This bracket closes the rear of a servo motor, carries the rear bearing and bears the encoder. Heights run rearward from its joint with the frame, which offers a 166 mm register 6 deep, M6 threads at (±78, ±49) and a 5 mm dowel at (49, 78). The frame's end is a cross 175.4 mm over its arms, which are 115.9 mm wide, round a 174.9 mm barrel; the bracket must stay within that outline, since the motor's four M12 mounting screws go in past its corners. The bearing, 72 x 17, starts at -14, must slide, and has a spring washer in 3 mm behind it; a 20 mm shaft neck passes through. Winding leads arch up to height 5 at radius 63, within 15 degrees of -y. At height 12 sits a cover with a 122 mm bore, held by M4 screws at radius 68.5, at 37.5 degrees either side of the x axis, both ends. The encoder needs two M3 threads at (0, ±47) on a face at 15. The bearing brings 660 N at up to 100 °C. Both joints must be watertight; 2,000 a year.

I cast it in A356 in a gravity die, which 2,000 a year can carry, and turn the faces that locate something. Joint face, spigot and bearing seat are cut in one chucking, so the rear bearing lines up with the frame.

The seat is 72.02 mm, so the outer ring can slide, and ends at height 6, which leaves the washer its 3 mm. The front is dished to height 6 to clear the leads. Six ribs join the hub to the rim, none of them at -y where the leads arch.

The front spigot is 165.92 mm and the rear one 121.92. Each has a groove 1.15 deep for a 1.5 mm O-ring, squeezed about a fifth.

A ring 3 mm high gives the encoder its face at 15. The web is only 6 mm thick, so bosses stand behind the cover's four M4 threads and keep them blind.

CAD program (CadQuery, mm):

```python
"""Rear bracket."""

import cadquery as cq
from math import cos, radians, sin, tan

STOCK = 1.2  # on the machined faces of gravity die castings
LEAD = 0.5  # lead-in chamfer
PITCH = {2.5: 0.45, 3: 0.5, 4: 0.7, 6: 1.0, 8: 1.25}  # ISO coarse threads
CLEARANCE = {2.5: 2.9, 3: 3.4, 4: 4.5, 6: 6.6, 8: 9.0}
DRILL_POINT = 140
RUN_OUT = 3
GLAND_W = 2.1
GLAND_DEPTH = 1.15
FLANGE_W = 180
FLANGE_T = 16
FRAME_L = 144
BODY_W, ARM_W, BARREL_D, ARM_R, RECESS_R, BODY_DRAFT = 178.5, 119, 178, 4, 6, 0.7
REAR_INSET = (FRAME_L - FLANGE_T) * tan(radians(BODY_DRAFT))
REGISTER_D = 166
RIB_T = 5
TIE_BOLTS = [(sx * 78, sy * 49) for sx, sy in ((1, 1), (-1, 1), (-1, -1), (1, -1))]  # M6
DOWEL_AT = (49, 78)
DOWEL_HOLE_D = 5.3
DOWEL_L = 12
DOWEL_IN = 8
REAR_BEARING_D, REAR_BEARING_W, REAR_BEARING_Z = 72, 17, 130  # 6207
WAVE_GAP = 3
NECK_D = 20
BRACKET_T, BRACKET_PAD_D, BRACKET_PAD_H, BRACKET_EDGE_R, BRACKET_DRAFT = 12, 154, 0.5, 2, 1.5
SPIGOT_D, SPIGOT_ID, SPIGOT_L, SPIGOT_GLAND_Z = REGISTER_D - 0.08, 153, 5.5, -3.8
BRACKET_WEB_Z, BRACKET_HUB_D, BRACKET_RIBS, BRACKET_RIB_Z = 6, 86, 6, -4
LUG_BOSS_Z = -2
BRACKET_HUB_Z = REAR_BEARING_Z - FRAME_L - 0.5
REAR_SEAT_D, NECK_BORE = REAR_BEARING_D + 0.02, NECK_D + 1  # the outer ring slides
REAR_SEAT_Z = REAR_BEARING_Z + REAR_BEARING_W + WAVE_GAP - FRAME_L
TIE_SEAT_Z, TIE_SEAT_D = 5, 11
COVER_BORE = 122
COVER_SPIGOT_D, COVER_SPIGOT_ID, COVER_SPIGOT_H, COVER_GLAND_Z = COVER_BORE - 0.08, 112, 5, 1.2
ENCODER_RING_D, ENCODER_RING_H = (86, 103), 3
LUG_ANGLE = 37.5
LUG_SCREW_R = 68.5
LUG_ANGLES = [LUG_ANGLE, 180 - LUG_ANGLE, 180 + LUG_ANGLE, -LUG_ANGLE]
LUG_THREAD = 8.5
LEAF_EAR_R = 47
EAR_THREAD = 6


def polar(r, angle):
    return r * cos(radians(angle)), r * sin(radians(angle))


def lean(height, angle):
    return height * tan(radians(angle))


def outline(points):
    """A closed sketch through points; a third number rounds that corner."""
    sketch = cq.Sketch().polygon([p[:2] for p in points + points[:1]])
    for x, y, radius in (p for p in points if len(p) > 2):
        sketch = sketch.reset().vertices(cq.selectors.NearestToPointSelector((x, y, 0))).fillet(radius)
    return sketch.reset()


def turned(points):
    """Half section revolved about z, from (diameter, z) or (diameter, z, corner radius)."""
    section = outline([(p[0] / 2, *p[1:]) for p in points])
    return cq.Workplane("XZ").placeSketch(section).revolve(360, (0, 0, 0), (0, 1, 0))


def ring(outside, bore, height, z=0):
    return turned([(bore, z), (outside, z), (outside, z + height), (bore, z + height)])


def drill_depth(d, thread, run_out=RUN_OUT):
    """Full-diameter depth of the hole under a blind thread."""
    return thread + run_out * PITCH[d]


def point_length(d):
    return d / 2 / tan(radians(DRILL_POINT / 2))


def drilled(d, depth):
    """What a drill takes out, from z = 0 downward."""
    return turned([(0, 0), (d, 0), (d, -depth), (0, -depth - point_length(d))])


def tap_drill(d):
    return {2.5: 2.05, 3: 2.5, 4: 3.3, 6: 5.0, 8: 6.8}[d]


def tapped(d, thread, run_out=RUN_OUT):
    """A blind tapped hole, from z = 0 downward."""
    drill, depth = tap_drill(d), drill_depth(d, thread, run_out)
    return turned([(0, 0), (d, 0), (d, -thread), (drill, -thread), (drill, -depth), (0, -depth - point_length(drill))])


def body_outline(inset=0):
    """The cross-shaped body with its four round corner recesses."""
    return (
        cq.Sketch()
        .rect(BODY_W - 2 * inset, ARM_W - 2 * inset)
        .rect(ARM_W - 2 * inset, BODY_W - 2 * inset)
        .circle(BARREL_D / 2 - inset)
        .clean()
        .reset()
        .vertices()
        .filter(lambda v: v.Center().Length > BARREL_D / 2 + 1)
        .fillet(ARM_R - inset)
        .reset()
        .vertices()
        .filter(lambda v: v.Center().Length < BARREL_D / 2 - inset + 0.1)
        .fillet(RECESS_R + inset)
        .reset()
    )


def rib(r0, r1, z0, z1):
    """A drafted radial rib along +x, from its root at z0 to its round crest at z1."""
    root = RIB_T / 2 + lean(abs(z1 - z0), 3)
    profile = outline([(-root, z0), (root, z0), (RIB_T / 2, z1, 1.5), (-RIB_T / 2, z1, 1.5)])
    return cq.Workplane("YZ", origin=(r0, 0, 0)).placeSketch(profile).extrude(r1 - r0)


SPIGOT_PROFILE = [(SPIGOT_D - 2 * LEAD, -SPIGOT_L), (SPIGOT_D, LEAD - SPIGOT_L), (SPIGOT_D, 0)]
COVER_SPIGOT_TOP = BRACKET_T + COVER_SPIGOT_H
ring_in, ring_out = ENCODER_RING_D


def bracket_casting():
    pad, hub_end, spigot_end = BRACKET_T + STOCK, BRACKET_HUB_Z - STOCK, -SPIGOT_L - STOCK
    ring_top, spigot_top = BRACKET_T + ENCODER_RING_H + STOCK, COVER_SPIGOT_TOP + STOCK
    seat = REAR_SEAT_D - 2 * STOCK
    casting = (
        cq.Workplane("XY", origin=(0, 0, -STOCK))
        .placeSketch(body_outline(REAR_INSET))
        .extrude(BRACKET_T - BRACKET_PAD_H + STOCK, taper=BRACKET_DRAFT)
        .faces(">Z")
        .edges()
        .fillet(BRACKET_EDGE_R)
    )
    # rear: pad, spigot for the cover, ring for the encoder
    casting = casting.union(turned([
        (0, 0), (BRACKET_PAD_D + 1, 0), (BRACKET_PAD_D, pad), (COVER_SPIGOT_D + 3 * STOCK, pad), (COVER_SPIGOT_D + 2 * STOCK, spigot_top),
        (COVER_SPIGOT_ID + 1, spigot_top), (COVER_SPIGOT_ID, BRACKET_T, 1.5), (ring_out + 1, BRACKET_T, 1.5), (ring_out, ring_top),
        (ring_in, ring_top), (ring_in - 1, BRACKET_T, 1.5), (0, BRACKET_T)]))
    # front: spigot for the frame, dish and bearing hub
    casting = casting.union(turned([
        (0, spigot_end), (SPIGOT_D + 2 * STOCK, spigot_end), (SPIGOT_D + 3 * STOCK, -STOCK), (0, -STOCK)]))
    casting = casting.cut(turned([
        (0, spigot_end), (SPIGOT_ID + 1, spigot_end), (SPIGOT_ID - 1, BRACKET_WEB_Z, 3), (0, BRACKET_WEB_Z)]))
    casting = casting.union(turned([
        (seat, hub_end), (BRACKET_HUB_D - 1, hub_end), (BRACKET_HUB_D + 1, BRACKET_WEB_Z, 3), (BRACKET_HUB_D + 10, BRACKET_WEB_Z),
        (BRACKET_HUB_D + 10, BRACKET_WEB_Z + 1), (0, BRACKET_WEB_Z + 1), (0, REAR_SEAT_Z - STOCK), (seat - 1.4, REAR_SEAT_Z - STOCK, 1)]))
    web_rib = rib(BRACKET_HUB_D / 2 - 2, SPIGOT_ID / 2 + 2, BRACKET_WEB_Z + 1, BRACKET_RIB_Z)
    for i in range(BRACKET_RIBS):
        casting = casting.union(web_rib.rotate((0, 0, 0), (0, 0, 1), i * 360 / BRACKET_RIBS))
    # bosses keep the cover's threads blind
    boss = turned([(0, LUG_BOSS_Z), (10, LUG_BOSS_Z), (11, BRACKET_WEB_Z + 1), (0, BRACKET_WEB_Z + 1)])
    for a in LUG_ANGLES:
        casting = casting.union(boss.translate((*polar(LUG_SCREW_R, a), 0)))
    return casting.cut(turned([(0, 0), (NECK_BORE - 3 * STOCK, 0), (NECK_BORE - 2 * STOCK, pad), (0, pad)]))


ring_top = BRACKET_T + ENCODER_RING_H
bracket = bracket_casting()
# turned in one chucking: joint face, spigot, bearing seat
bracket = bracket.cut(turned([
    (0, BRACKET_HUB_Z - 2), (2 * FLANGE_W, BRACKET_HUB_Z - 2), (2 * FLANGE_W, 0), *SPIGOT_PROFILE[::-1],
    (BRACKET_HUB_D + 4, -SPIGOT_L), (BRACKET_HUB_D + 4, BRACKET_HUB_Z), (REAR_SEAT_D + 2 * LEAD, BRACKET_HUB_Z),
    (REAR_SEAT_D, BRACKET_HUB_Z + LEAD), (REAR_SEAT_D, REAR_SEAT_Z), (NECK_BORE, REAR_SEAT_Z), (NECK_BORE, ring_top), (0, ring_top)]))
bracket = bracket.cut(ring(SPIGOT_D + 1, SPIGOT_D - 2 * GLAND_DEPTH, GLAND_W, z=SPIGOT_GLAND_Z))
# turned from the rear: pad, spigot and encoder ring
bracket = bracket.cut(turned([
    (0, ring_top), (ring_out + 4, ring_top), (ring_out + 4, COVER_SPIGOT_TOP), (COVER_SPIGOT_D - 2 * LEAD, COVER_SPIGOT_TOP),
    (COVER_SPIGOT_D, COVER_SPIGOT_TOP - LEAD), (COVER_SPIGOT_D, BRACKET_T), (BRACKET_PAD_D + 4, BRACKET_T),
    (BRACKET_PAD_D + 4, COVER_SPIGOT_TOP + 2), (0, COVER_SPIGOT_TOP + 2)]))
bracket = bracket.cut(ring(COVER_SPIGOT_D + 1, COVER_SPIGOT_D - 2 * GLAND_DEPTH, GLAND_W, z=BRACKET_T + COVER_GLAND_Z))
# holes
bracket = (
    bracket.copyWorkplane(cq.Workplane("XY", origin=(0, 0, BRACKET_T)))
    .pushPoints(TIE_BOLTS)
    .cboreHole(CLEARANCE[6], TIE_SEAT_D, BRACKET_T - TIE_SEAT_Z)
)
dowel_hole = drilled(DOWEL_HOLE_D, DOWEL_L - DOWEL_IN + 2).rotate((0, 0, 0), (1, 0, 0), 180)
bracket = bracket.cut(dowel_hole.translate((*DOWEL_AT, 0)))
for a in LUG_ANGLES:
    bracket = bracket.cut(tapped(4, LUG_THREAD).translate((*polar(LUG_SCREW_R, a), BRACKET_T)))
for y in (LEAF_EAR_R, -LEAF_EAR_R):
    bracket = bracket.cut(tapped(3, EAR_THREAD).translate((0, y, ring_top)))

result = bracket
```
